- Seats a braking resistor on a steel cross member of a cart and leads part of its heat into that member.
- Resistor: flat base, body 200 x 30 mm, ears 3 mm thick and 24 mm wide, 240 mm over all. Two M5 x 10 screws, 224 mm apart, from above.
- Resistor rating 300 W.
- Cross member: box section lying flat, 101.6 mm wide, 4.76 mm wall, corner radius 9.5 mm. Its inside can't be reached.
- Open air below a deck; dust, vibration from travel.
- 24 needed a year.

The screws pass 3 mm of ear and leave 7 mm to hold. The box wall offers only 4.76 mm, and nobody can reach a nut inside. So I weld on a pad of 9.53 mm plate with two tapped M5 holes, 224 mm apart. The screws get 7 mm of thread and end 2.5 mm short of the tube.

Mild steel conducts well enough. If all 300 W went down through the resistor's 200 x 30 mm base, the pad would drop 300 x 0.0095/(50 x 0.006) = about 10 K.

At 250 x 40 mm the pad stands 5 mm outside the resistor at each end and along both sides of its body. It also stays on the flat of the box section, which is 82.6 mm wide between its corner radii, so the weld runs on flat metal. It is a plain laser-cut rectangle.

The part in CadQuery (millimetres):

```python
"""Resistor pad."""

import cadquery as cq

PLATE_T = 9.53
RESISTOR_L, RESISTOR_PAD = 200, (250, 40)
EAR = 12
RESISTOR_SCREWS = [(s * (RESISTOR_L / 2 + EAR), 0) for s in (-1, 1)]

pad = (
    cq.Workplane("XY")
    .rect(*RESISTOR_PAD)
    .extrude(PLATE_T)
    .pushPoints(RESISTOR_SCREWS)
    .circle(5 / 2)
    .cutThruAll()
)

result = pad
```
